Between the two bearings of a drone motor, a spacer passes the end screw's clamping force of about 2 kN from one inner ring to the other. The inner rings measure 8 mm inside and 10.6 mm outside, and the shaft is 7.99 mm. The outer rings stand against lands 28 mm apart in an aluminium hub, which may run 60 K warmer than at assembly; the spacer has to match that distance, hot or cold, or it will load the balls. It goes in through a 14 mm bore, which is kept for 2 mm beside each bearing and widens to 16.6 mm between. The shaft, with a 0.3 mm chamfer on its end, is then pushed in blind through the upper bearing. Production takes 4,000 a year.

Length is what matters: 28 mm, held to 0.02 mm, which the bearings' end play absorbs. Turned from 7075-T6, the spacer grows with the aluminium hub. A steel one would fall short by 28 × 11e-6 × 60 = 0.018 mm when hot and use up nearly all of that allowance.

The ends are 10.4 mm across, so they touch only the inner rings. The bore of 8.1 mm clears the shaft, and its 0.3 mm chamfers help the shaft in. They leave 25 mm² of contact, so 2 kN gives about 78 MPa, well below yield. Two rims, 13.4 mm across and 1 mm wide, each 0.5 mm from its end, line the spacer up in the 14 mm lands. They leave it 0.3 mm of play to each side, and the chamfers catch the shaft up to (8.7 - 7.39) / 2 = 0.65 mm. A single rim round the middle would fail to centre it: the hub is 16.6 mm wide there, so the spacer could stand 1.6 mm aside. On the way in, the leading rim can catch on the edge of the far land; the upper bearing isn't in yet, so a rod in the spacer's bore steers it past. Both ends are alike.

The part in FreeCAD (millimetres):

```python
"""Bearing spacer. z = 0 in its middle."""

import FreeCAD as App
import Part
from FreeCAD import Vector

HUB_TOP = 39
BEARING_W = 5
Z_BEARINGS = (1, HUB_TOP - BEARING_W)
SPACER_L, SPACER_BORE = Z_BEARINGS[1] - Z_BEARINGS[0] - BEARING_W, 8.1
SPACER_RIM_D, SPACER_RIM_W, SPACER_RIM_AT = 13.4, 1, 0.5  # a rim so far from each end runs in the hub's 14 mm land
COLLAR_D = 10.4


def half_section(points):
    """The face that is revolved about z: points are (radius, z)."""
    corners = [Vector(r, 0, z) for r, z in points]
    return Part.Face(Part.makePolygon(corners + corners[:1]))


bore, end, rim = SPACER_BORE / 2, SPACER_L / 2, SPACER_L / 2 - SPACER_RIM_AT
half = [(COLLAR_D / 2, rim - SPACER_RIM_W), (SPACER_RIM_D / 2, rim - SPACER_RIM_W), (SPACER_RIM_D / 2, rim), (COLLAR_D / 2, rim),
        (COLLAR_D / 2, end), (bore + 0.3, end), (bore, end - 0.3)]
spacer = half_section([(r, -z) for r, z in reversed(half)] + half).revolve(Vector(0, 0, 0), Vector(0, 0, 1), 360)

result = spacer
Part.show(result)
```
